The right front of a mobile robot's base needs a shell that covers frame and electronics and takes light bumps. Coordinates run x forward of the drive axle, y left from the centre plane, z up from the floor. It meets its left counterpart at y = 0. Threads wait for it on the frame's side face (x 261, y −170, z 188), on the cover above (x 264, y −174, z 299) and in a plate with its underside at z = 145 (x 452, y −11). The cover above has its foot at z = 296 and is round in plan, of radius 173 about x = 238, y = 0, with a shoulder out to y = −186 behind x = 214. Behind the shell, from y = −187 outward, stands the drive wheel's fairing; its front wall leans back from about x = 259 at z = 80 through 247 at z = 195 to 214 at z = 275. A removable hatch, 252 mm wide and centred, covers the front above z = 160 and the top ahead of x = 391, but stays 19 mm away from the round cover; it is screwed down at x = 406, y = −115, on a face at z = 294. Below, a caster with a 100 mm wheel swivels about x = 385, y = −165 and sweeps 86 mm. Two are needed a year, indoors.

The swivelling wheel reaches y = −251, farther out than the shell. The shell therefore ends above it, in a level edge at z = 116, and the wheel turns beneath with some 16 mm to spare. The caster's fork comes closer: its top is at z = 112 and its corners sweep 28 mm, which takes them under the shell's edge. An edge 3 mm lower would clear it by only about 1 mm, which print, paint and play can use up; this one clears it by 4 mm. The front bows out to about x = 486.

Each screw has its own foot. Two 13 mm bosses run in from the flank, their M4 heads sunk to leave 8 mm of plastic under them. A lug, 20 mm wide and 8 thick, is screwed up against the plate near the centre line, and holds the lower joint with the other half in place.

There is no upper joint: the halves meet only below the hatch. With the hatch 19 mm away from the round cover, a strip 18 mm wide and 3 mm thick would run between them, reach some 110 mm from the hatch's ledge to the centre line and end free. A push of 10 N there would bend it with 10 × 110 × 6 / (18 × 3²) = 41 N/mm², close to the 48 or so at which sintered PA12 breaks, so it wouldn't take a bump. The shell therefore leaves this room to the hatch, whose designer is asked to reach back to 0.6 mm from the round cover instead of 19; the left half is cut alike. Only a point of the shell remains there, 15 mm wide at the ledge and 23 mm long, which the same push bends with 10 × 23 × 6 / (15 × 3²) = 10 N/mm².

The hatch opening has a 0.6 mm gap all round. A 10 mm thick ledge behind it carries a threaded insert, because the hatch is opened often.

Sintered PA12 with a 3 mm wall, filled and painted, gives the curved skin and all the feet without tooling.

The part in CadQuery (millimetres):

```python
"""Nose right."""

import math
import cadquery as cq

WHEEL_D = 400
AXLE_Z = WHEEL_D / 2
CLEAR = {3: 3.4, 4: 4.5, 5: 5.5, 6: 6.6, 8: 9}
HEAD_BORE = {3: 6.5, 4: 8, 5: 10, 6: 11}
INSERT_L = 6
SHELL_WALL, SEAM = 3, 0.6
NOSE_REAR = 150
NOSE_FOOT = 116  # the level lower edge, 4 mm above the caster's fork
NOSE_ROWS = [(113, -0.03, 458, 206, 80), (140, -0.02, 479, 224, 84), (200, 0.04, 488, 228, 82), (282, 0.16, 481, 212, 78)]
NOSE_DECK = [(293, 0.16, 472, 202, 74), (304, 0.13, 440, 165, 66), (309, 0.11, 405, 110, 55)]
NOSE_BOW, NOSE_FACET = 17, ((219, 275), (213, 110))  # the front's bow in plan; the flat flank's half width at two heights
NOSE_SCREWS = [(264, 299), (261, 188)]
HATCH_HALF, HATCH_REAR, HATCH_BOTTOM, HATCH_RING_GAP, HATCH_SCREW = 126, 391, 160, 0.6, (406, 115, 305)  # the hatch reaches back to the round cover, so that no strip is left between them
RING_X = 238
RING_R = 173
RING_FOOT = 296
SHOULDER_HALF = 186
SHOULDER_REAR = 104
SHOULDER_FRONT = 238
PEDESTAL_BOSS = 174
FAIRING_FACE, FAIRING_INNER = 285, SHOULDER_HALF + SEAM
FAIRING_HEIGHTS = (80, 195, 275, 350, 420)
FAIRING_ROWS = [(FAIRING_INNER - 8, (259, 247, 214, 160, 78)), (262, (258, 245, 216, 168, 88))]
FAIRING_EDGE = [(277, 7), (FAIRING_FACE, 24)]  # half width, set-back of the front wall
NOSE_LUG, NOSE_LUG_W = (452, 11), 20  # each half of the nose is screwed up to the plate at z = 145
SIDE_OUT = 170
FLOOR_TOP = 125
BEAM_T = 20
FOOT_GRIP = 8
HATCH_LEDGE = 294


def polar(r, degrees):
    return r * math.cos(math.radians(degrees)), r * math.sin(math.radians(degrees))


def rod(d, start, end):
    """A cylinder from one point to another."""
    start = cq.Vector(*start)
    way = cq.Vector(*end) - start
    return cq.Workplane(obj=cq.Solid.makeCylinder(d / 2, way.Length, start, way))


def brick(x, y, z):
    """A box between two values on each axis."""
    return cq.Workplane("XY").box(x[1] - x[0], y[1] - y[0], z[1] - z[0], centered=False).translate((x[0], y[0], z[0]))


def curved(smooth, rest):
    """A wire of one spline and, on from its end, straight lines."""
    return cq.Wire.assembleEdges([smooth, *(cq.Edge.makeLine(a, b) for a, b in zip(rest, rest[1:]))])


def nose_section(z, fall, front, half, r, wall, lift=0.0):
    front, half, r = front - wall, half - wall, r - wall
    spot = lambda x, y: cq.Vector(x, y, z + lift - fall * (x - 400))
    side = [(front - NOSE_BOW - r - 25, half), (front - NOSE_BOW - 0.34 * r, half - 0.27 * r), (front - NOSE_BOW * 0.6, half - 1.25 * r)]
    bow = [spot(x, -y) for x, y in side] + [spot(front, 0)] + [spot(x, y) for x, y in reversed(side)]
    rear = [bow[-1], spot(NOSE_REAR - wall, half), spot(NOSE_REAR - wall, -half), bow[0]]
    ways = [cq.Vector(1, 0, -fall) * 85, cq.Vector(-1, 0, fall) * 85]
    return curved(cq.Edge.makeSpline(bow, tangents=ways, parameters=[0, 1, 2, 3.4, 4.8, 5.8, 6.8], scale=False), rear)


def nose_body(wall=0.0):
    """The nose's outer form; with a wall, the room inside it, open below and behind."""
    skirt = [nose_section(*row, wall * share, wall * lift) for row, share, lift in zip(NOSE_ROWS, (2.2, 1, 1, 1), (-1 / 3, 1 / 3, 0, -1 / 3))]
    deck = [nose_section(*row, wall * share, -wall * sink) for row, share, sink in zip(NOSE_DECK, (0.5, 0.2, 0.1), (0.9, 1, 1))]
    (top, high), (bottom, low) = NOSE_FACET
    lean = (top - bottom) / (high - low)
    body = (
        cq.Workplane(obj=cq.Solid.makeLoft(skirt))
        .union(cq.Workplane(obj=cq.Solid.makeLoft([skirt[-1], deck[0]], True)))
        .union(cq.Workplane(obj=cq.Solid.makeLoft(deck)))
    )
    for side in (-1, 1):
        flank = [(side * (top - wall + lean * (z - high)), z) for z in (60, 360)]
        body = body.cut(
            cq.Workplane("YZ", origin=(100, 0, 0))
            .polyline([*flank, (side * 260, 360), (side * 260, 60)])
            .close()
            .extrude(400)
        )
    return body


def hatch_zone(gap):
    """The part of the nose that the hatch takes, grown by gap."""
    half = HATCH_HALF + gap
    front = brick((380, 500), (-half, half), (HATCH_BOTTOM - gap, 340)).edges("|X and <Z").fillet(18)
    plan = brick((HATCH_REAR - gap, 500), (-half - 0.1, half + 0.1), (140, 340)).edges("|Z and <X").fillet(14)
    return front.intersect(plan).cut(rod(2 * (RING_R + HATCH_RING_GAP - gap), (RING_X, 0, 270), (RING_X, 0, 345)))


def fairing_section(y, fronts, wall, back=0.0):
    """The fairing before its edges are trimmed; the front wall is set back toward the axle."""
    points = []
    for x, z in zip(fronts, FAIRING_HEIGHTS):
        way = cq.Vector(x, 0, z - AXLE_Z + 50).normalized()
        points.append(cq.Vector(x, -y, z) - way * (wall + back))
    rest = [
        points[-1],
        cq.Vector(-170 - wall, -y, points[-1].z),
        cq.Vector(-170 - wall, -y, 40 - wall),
        cq.Vector(points[0].x, -y, 40 - wall),
        points[0],
    ]
    return curved(cq.Edge.makeSpline(points), rest)


def fairing_body(wall=0.0):
    (inner, root), (shoulder, fronts) = FAIRING_ROWS
    edge = [fairing_section(shoulder - max(wall, 0) / 4, fronts, wall), *(fairing_section(y - wall * share, fronts, wall * (1.3 - share), back) for (y, back), share in zip(FAIRING_EDGE, (0.7, 1)))]
    side = cq.Solid.makeLoft([fairing_section(inner - abs(wall), root, wall), edge[0]], True)
    return cq.Workplane(obj=side).union(cq.Workplane(obj=cq.Solid.makeLoft(edge)))


def pedestal_plan(z, inset):
    """The cover above, in plan: a ring with two shoulders."""
    r, half = RING_R - inset, SHOULDER_HALF - inset
    neck = polar(r, 86)
    step = [(RING_X + neck[0], neck[1]), (SHOULDER_FRONT - 6 - inset / 2, half - 4), (SHOULDER_FRONT - 24 - inset / 2, half)]
    rear = SHOULDER_REAR + inset
    return (
        cq.Workplane("XY", origin=(0, 0, z))
        .moveTo(step[0][0], -step[0][1])
        .threePointArc((RING_X + r, 0), step[0])
        .threePointArc(step[1], step[2])
        .lineTo(rear, half)
        .lineTo(rear, -half)
        .lineTo(step[2][0], -half)
        .threePointArc((step[1][0], -step[1][1]), (step[0][0], -step[0][1]))
        .close()
    )


def make_nose_right():
    """The nose is split on its centre line to suit the printer"""
    x, y, z = HATCH_SCREW
    room = nose_body(SHELL_WALL / 2)
    hatch = hatch_zone(SEAM)
    p = (
        nose_body()
        .cut(nose_body(SHELL_WALL))
        .intersect(brick((160, 500), (-250, 0), (NOSE_FOOT, 350)))
        .cut(hatch)
        .cut(fairing_body(-SEAM))
        .cut(brick((100, 185), (-FAIRING_INNER, 1), (280, 350)))
        .cut(pedestal_plan(RING_FOOT - 10, -SEAM).extrude(70))
    )
    # The ledge that the hatch is screwed to.
    ledge = (
        cq.Workplane("XY", origin=(0, 0, HATCH_LEDGE - 10))
        .polyline([(x - 24, -y - 22), (x + 9, -y - 22), (x + 9, -y + 9), (x - 18, -y + 9)])
        .close()
        .extrude(30)
        .edges("|Z")
        .fillet(4)
        .intersect(room.cut(hatch.intersect(brick((380, 500), (-140, 0), (HATCH_LEDGE, 340)))))
    )
    p = p.union(ledge).cut(rod(4 + 1, (x, -y, HATCH_LEDGE), (x, -y, HATCH_LEDGE - INSERT_L - 2)))

    (x, y), seat_z = NOSE_LUG, FLOOR_TOP + BEAM_T
    lug = brick((x - 9, 500), (-y - NOSE_LUG_W / 2, -y + NOSE_LUG_W / 2), (seat_z - FOOT_GRIP, seat_z))
    p = (
        p.union(lug.intersect(room))
        .cut(rod(CLEAR[4], (x, -y, seat_z), (x, -y, seat_z - FOOT_GRIP)))
        .cut(rod(HEAD_BORE[4], (x, -y, seat_z - FOOT_GRIP), (x, -y, 100)))
    )

    for (x, z), foot in zip(NOSE_SCREWS, (PEDESTAL_BOSS, SIDE_OUT)):
        p = (
            p.union(rod(13, (x, -230, z), (x, -foot, z)).intersect(room))
            .cut(rod(CLEAR[4], (x, -235, z), (x, -165, z)))
            .cut(rod(HEAD_BORE[4], (x, -235, z), (x, -foot - FOOT_GRIP, z)))
        )
    return p


result = make_nose_right()
```
